- Holds 4 litres of dirty water on a scrubber's deck, under 20 kPa suction; lifts off for emptying.
- Datum: deck, centreline, blower axis; rearward positive.
- Blower cover: 110 mm across, 80.5 mm high, air port on the axis.
- Battery: 236 mm wide, 83.5 mm high, from +132 to +204. The cradle round its foot is 244 mm wide and 26 mm high, from +128 to +208.
- Waste port in the deck at +99, sealing face 3.5 mm below the deck.
- Both ports seal on 44 × 32 × 5 mm foam rings squeezed to 3.5 mm.
- The hood ends at −68.
- Deck: 371 mm wide at −66, 364 mm at +151; it ends at +211. Four ribs on it, 40 mm high, locate the tank from between skirt and basin: 2.5 × 10 mm at 100 mm each side, −56.4, and 11.4 × 2.5 mm at 175.7 mm each side, +90. Two more, 14 mm high, stand 182.5 to 185 mm each side, from −57 to 0.
- Level sensor: 12 mm across, 78 mm high, 50 mm to the right at −46.
- Two leads, up to 20.5 mm above the deck, and the blower's cooling air pass under the tank's front, within 52 mm of the centreline.
- Lid: it shuts on a 3 mm foam gasket squeezed to 2.1 mm. The tank's rim under the gasket starts 95 mm up at −66 and rises 7 degrees rearward. Hinge pins, 5 mm, at 110 mm each side, +224, 140 mm up. Side latches hook under at +11, 63 mm up.
- An air separator rests 110 mm up with four pegs under it, 42 mm each side at ±42 to 44. A third 44 × 32 × 5 mm ring, squeezed to 3.5 mm, seals it to the tank's air outlet. A float shuts the separator's inlet with the water 89 mm up.
- 4,000 a year.

The tank has to share its floor area with a blower and a battery, so its basin is moulded around them. The floor rises to 87 mm over both, and the deep chambers beside and between them hold the 4 litres below the float's level.

It is one ABS injection moulding with 3 mm walls: an outer skirt that ends level with the deck, 3 to 4 mm outside its sides, but 11 mm higher ahead of the blower's axis and 25 mm higher over the leads and the cooling air, a sloping rim for the lid's gasket, and the basin inside, whose floor stands on the deck. The folded walls of the basin also stiffen it against suction.

Waste enters by a standpipe that ends 140 mm up. Air leaves by a chimney 106.5 mm up. Both mouths are above the water, so lifting the tank off needs no valves. The undersides stop 3.5 mm from the blower cover, which gives the foam ring its squeeze.

Catches for the latches and lugs for the hinges are moulded on. Slides form the ribs that guard the latches and the lugs, and the hinge pins' holes are reamed.

The model, in CadQuery:

```python
"""Recovery tank. The origin lies on the floor, on the centreline, 165 mm ahead of the blower's axis; the deck is at z = 86, and y points rearward."""

import math
import cadquery as cq

WALL = 3.0
TIGHT = 0.03  # a pressed dowel's hole is so much under its size
DECK_Z = 86
TANK_FRONT, TANK_BACK, TANK_HALF, TANK_REAR_HALF = 99, 378, 193, 187
TANK_STEP = (163, 97)  # ahead of this y the skirt is raised to this z
SEAM_Z = 181
SEAM_SLOPE = 7
LATCH_Y, LATCH_X, LATCH_RIBS, LATCH_PIN, CATCH_Z = 176, 206, 25, (199, 222), 149
HINGE_X, HINGE_HALF, HINGE_PIN = 110, 22, (389, 226)
PORT_Y = 264  # waste port and standpipe
BLOWER_Y = 165
HUMP_Z = 173
GASKET_GAP = 3.5
BATTERY = (-118, 118, 297, 369, 6)
SEAT_Z = 196
SEPARATOR_PEGS = [(x, y) for x in (42, -42) for y in (209, 123)]
TUBE = (11.5, 14, 16.5)  # radii of the waste way: bore, spigot, hose


def tan(degrees):
    return math.tan(math.radians(degrees))


def whole(half):
    """A right half, listed from front to rear, as a closed outline."""
    return [*half, *((-x, y, r) for x, y, r in reversed(half))]


def oblong(x0, x1, y0, y1, radius=0):
    return [(x0, y0, radius), (x1, y0, radius), (x1, y1, radius), (x0, y1, radius)]


def outline(points, inset=0.0, z=0.0):
    """A convex, counter-clockwise outline (x, y, radius) at height z, moved in by inset."""
    corners = []
    for before, (x, y, radius), after in zip(points[-1:] + points[:-1], points, points[1:] + points[:1]):
        a = cq.Vector(x - before[0], y - before[1], 0).normalized()
        b = cq.Vector(after[0] - x, after[1] - y, 0).normalized()
        turn = a.getAngle(b)
        point = cq.Vector(x, y, z) + (b - a) * (inset / math.sin(turn))
        radius = max(radius - inset, 0.5) if radius else 0
        leg = radius * math.tan(turn / 2)
        middle = point + (b - a).normalized() * (radius / math.cos(turn / 2) - radius)
        corners.append((point - a * leg, middle, point + b * leg, radius))
    edges = []
    for (start, middle, end, radius), following in zip(corners, corners[1:] + corners[:1]):
        if radius:
            edges.append(cq.Edge.makeThreePointArc(start, middle, end))
        edges.append(cq.Edge.makeLine(end, following[0]))
    return cq.Wire.assembleEdges(edges)


def cup(plan, z0, z1, wall=0.0, edge=0.0, draft=1.0):
    """A plan drawn from z0 to z1 with draft and a rounded edge there. With wall: the room inside."""
    up = math.copysign(1, z1 - z0)
    end = z1 - up * wall
    inset = wall / math.cos(math.radians(draft))
    wires = [outline(plan, inset, z0), outline(plan, inset + abs(end - z0) * tan(draft), end)]
    body = cq.Workplane(obj=cq.Solid.makeLoft(wires, True))
    return body.faces(">Z" if up > 0 else "<Z").edges().fillet(edge - wall)


def block(x0, x1, y0, y1, root, tip, draft=0.7):
    """A block of these sizes at z = tip, which grows by its draft toward z = root."""
    plan = oblong(*sorted((x0, x1)), *sorted((y0, y1)))
    return cq.Solid.makeLoft([outline(plan, -abs(tip - root) * tan(draft), root), outline(plan, 0, tip)], True)


def post(x, y, root, tip, d, draft=0.7):
    """A boss or core pin, d across at z = tip."""
    height = abs(tip - root)
    return cq.Solid.makeCone(d / 2 + height * tan(draft), d / 2, height, cq.Vector(x, y, root), cq.Vector(0, 0, tip - root))


def beyond(plane, lift=0.0):
    """All that lies on the normal's side of a plane."""
    return cq.Workplane(plane).workplane(offset=lift).rect(3000, 3000).extrude(1500)


SEAM = cq.Plane(origin=(0, TANK_FRONT, SEAM_Z), xDir=(1, 0, 0), normal=(0, -tan(SEAM_SLOPE), 1))
TUNNEL_Z = 110


def tank_plan(z):
    """The plan of the tank at a height."""
    rise = z - DECK_Z
    inset = rise * tan(4.2)
    return whole([(TANK_HALF - inset, TANK_FRONT + rise * tan(0.7), 14), (TANK_REAR_HALF - inset, TANK_BACK - rise * tan(2.5), 62)])


def tank_shell(z0, z1, wall=0.0):
    return cq.Solid.makeLoft([outline(tank_plan(z), wall, z) for z in (z0, z1)], True)


def above_rim(lift=0.0):
    return beyond(SEAM, lift)


BASIN = whole([(172, 116, 12), (165, 359, 50)])
RIB_PLACES = [(side, LATCH_Y + way * LATCH_RIBS) for side in (1, -1) for way in (1, -1)]


def basin(grow=0.0):
    """The wet room, 4 litres up to the water level that seats the float"""
    return (
        cup(BASIN, 225, DECK_Z + WALL, -grow, 6)
        .cut(cup(oblong(-65, 65, 60, 230, 14), 70, HUMP_Z, grow, 5))
        .cut(cup(oblong(-BATTERY[1] - 9, BATTERY[1] + 9, BATTERY[2] - 9, 420, 12), 70, HUMP_Z, grow, 5))
        .cut(cq.Workplane(obj=post(0, PORT_Y, 70, 240, 2 * (TUBE[1] + 1.5 - grow), 0.6)))
    )


def latch_rib(side, y, wall=0.0):
    """One of the ribs that guard a latch, on the tank."""
    rows = [(117 + wall, 192 + 0.55 * wall, 7.5), (134, 201, 8.2), (160, LATCH_X - 1.2, 8.7), (200, LATCH_X - 0.2, 9.2)]
    plans = [(z, [(176, y - half - 0.8, 0), (x, y - half, 5), (x, y + half, 5), (176, y + half + 0.8, 0)]) for z, x, half in rows]
    rib = cq.Solid.makeLoft([outline(plan, wall, z) for z, plan in plans])
    return cq.Workplane(obj=rib if side > 0 else rib.mirror("YZ"))


def latch_catch(side):
    """A ledge whose flat ends under the latch's pin. Its nose and the latch's ramp together draw the lid down by up to 3.8 mm."""
    rows = [(185.5, -0.15, 0.15), (LATCH_PIN[0], 0, 0), (LATCH_X - WALL - 0.6, 1.8, -0.05)]  # x, rise of the underside, draft
    wires = []
    for x, rise, more in rows:
        section = oblong(LATCH_Y - 17 - more, LATCH_Y + 17 + more, CATCH_Z + rise, CATCH_Z + WALL + more)
        wires.append(cq.Wire.makePolygon([cq.Vector(side * x, y, z) for y, z, _ in section], close=True))
    return cq.Workplane(obj=cq.Solid.makeLoft(wires, True))


def tank_step():
    """Higher in the middle, behind the hood, for two leads and the blower's cooling air."""
    y, z = TANK_STEP
    return (
        cq.Workplane("YZ", origin=(-200, 0, 0))
        .polyline([(90, 80), (y + 14, 80), (y - 2, z), (90, z)])
        .close()
        .extrude(400)
        .faces(">Z")
        .edges(">Y")
        .fillet(8)
        .union(cq.Workplane(obj=block(-60, 60, 92, 108, 82, TUNNEL_Z + 1, 3)))
        .cut(cq.Workplane(obj=tank_shell(70, 120, WALL + 1)))
    )


def lug_relief():
    """The room ahead of the hinges' lugs, for the gasket and the lid."""
    return above_rim().intersect(beyond(cq.Plane(origin=(0, 373.3, 214), xDir=(1, 0, 0), normal=(0, -1, tan(1)))))


def hinge_bore(side):
    """A reamed hole for the hinge's pin, with a lead-in."""
    r, depth, lead = (5 - TIGHT) / 2, 56, 0.5
    return (
        cq.Workplane("XY", origin=(side * (HINGE_X + HINGE_HALF + 4.1), *HINGE_PIN))
        .polyline([(0, 0), (0, r + lead), (-side * lead, r), (-side * depth, r), (-side * depth, 0)])
        .close()
        .revolve(360, (0, 0, 0), (1, 0, 0))
    )


STANDPIPE_Z, CHIMNEY_Z = 226, SEAT_Z - GASKET_GAP
HINGE_LUGS = [(x, way) for x in (HINGE_X, -HINGE_X) for way in (1, -1)]


def make_recovery_tank():
    tank = cq.Workplane(obj=tank_shell(DECK_Z, 230))
    for side, y in RIB_PLACES:
        tank = tank.union(latch_rib(side, y).cut(latch_rib(side, y, WALL)))
    tank = tank.cut(above_rim())

    # The catches of the latches, and the lugs and stops of the lid's hinges
    for side in (1, -1):
        tank = tank.union(latch_catch(side))
    blocks = [block(x + way * (HINGE_HALF + 0.8), x + way * (HINGE_HALF + 4), 202.4, HINGE_PIN[1] + 7, -366, -400, 0.55) for x, way in HINGE_LUGS]
    blocks += [block(x - HINGE_HALF - 3, x + HINGE_HALF + 3, z - 2.6, z, -366, -400, 0.55) for x in (HINGE_X, -HINGE_X) for z in (205, 213.5)]
    relief = lug_relief()
    for lug in blocks:
        tank = tank.union(cq.Workplane(obj=lug).rotate((0, 0, 0), (1, 0, 0), 90).cut(relief))

    dry_room = cq.Workplane(obj=tank_shell(DECK_Z - 1, 230, WALL)).cut(above_rim(-WALL)).cut(basin(WALL))
    tank = tank.cut(basin()).cut(dry_room).cut(tank_step())

    # The standpipe for the waste and the chimney for the air both end above the water
    posts = [post(0, PORT_Y, 195, STANDPIPE_Z, 2 * TUBE[1] + 3.3, 0.6), post(0, BLOWER_Y, HUMP_Z - 1, CHIMNEY_Z, 38)]
    posts += [post(x, y, HUMP_Z - 1, SEAT_Z, 8) for x, y in SEPARATOR_PEGS]
    for boss in posts:
        tank = tank.union(cq.Workplane(obj=boss))
    pins = [post(0, PORT_Y, 70, 240, 2 * (TUBE[1] + 1.5 - WALL) + 0.02, 0.6), post(0, BLOWER_Y, SEAT_Z, HUMP_Z - 5, 31)]
    pins += [post(x, y, SEAT_Z + 1, HUMP_Z, 3.8) for x, y in SEPARATOR_PEGS]
    for pin in pins:
        tank = tank.cut(cq.Workplane(obj=pin))

    for side in (1, -1):
        tank = tank.cut(hinge_bore(side))
    return tank


result = make_recovery_tank()
```
